We need one piece that holds the upper ends of both front dampers, across the top of the robot's nose beam.

Datum: the beam's top face, midway between the dampers. The beam offers four M6 threads at x ±67, y ±10. Each damper ends in an eye 23.6 mm wide along y and 24 mm in diameter, on an M8 screw that also runs along y. The eye centres lie at x ±120, 15 mm above the face.

On a hard bump one damper pushes up with 2.4 kN, leaning about 10° inward, while the other may be nearly idle. A cap goes over the piece: stay within x ±139, y -21 to 24 (-30 to 38 beyond x ±108, for the dampers' screws), and 38 mm of height with the screw heads. Road spray reaches it. 100 a year.

The dampers push up 53 mm outside the screws, so this is a short beam that needs depth. I mill it from 6061-T6 bar, 268 × 40 × 30 mm, and hard anodise it against the spray.

Each end has a slot 24 mm wide and 34 mm deep. That leaves two 8 mm cheeks, with 0.4 mm of play over the eye and 8 mm behind it. The M8 holes are drilled in line through both cheeks, so the screw is held at both ends.

At the M6 screws the section is 40 mm less two 6.6 mm holes. There 2,400 × 53 over 26.8 × 30²/6 mm³ gives about 32 MPa, far below the alloy's yield. With one damper loaded, its two screws share about 3.3 kN. The slots' 6.5 mm corners suit a stout cutter and soften the notch. With 6 mm heads the height is 36 mm.

The part in CadQuery (millimetres):

```python
"""Damper bridge."""

import cadquery as cq

BOTH = (1, -1)
GAUGE = 22
NOSE_HALF = 45
NOSE_ROW = NOSE_HALF + GAUGE
BRIDGE_SCREWS = [(s * NOSE_ROW, y) for s in BOTH for y in (-10, 10)]
BRIDGE_H = 30
DAMPER_X = 120
CLEAR = {2.5: 2.9, 3: 3.4, 4: 4.5, 5: 5.5, 6: 6.6, 8: 9, 10: 11}

BRIDGE_HOLES = [(s * DAMPER_X, 0) for s in BOTH]

# The open notches at both ends, run out past the bridge
notches = (
    cq.Workplane("XY")
    .pushPoints([(s * 134, 0) for s in BOTH])
    .rect(2 * (134 - 100), 24)
    .extrude(BRIDGE_H)
    .edges("|Z")
    .fillet(6.5)
)

bridge = (
    cq.Workplane("XY")
    .box(2 * 134, 40, BRIDGE_H, centered=(True, True, False))
    .edges("|Z")
    .fillet(2)
    .cut(notches)
    .faces(">Z")
    .workplane(origin=(0, 0, BRIDGE_H))
    .pushPoints(BRIDGE_SCREWS)
    .hole(CLEAR[6])
    .faces("<Y")
    .workplane(origin=(0, -20, BRIDGE_H / 2))
    .pushPoints(BRIDGE_HOLES)
    .hole(8.2)
)

result = bridge
```
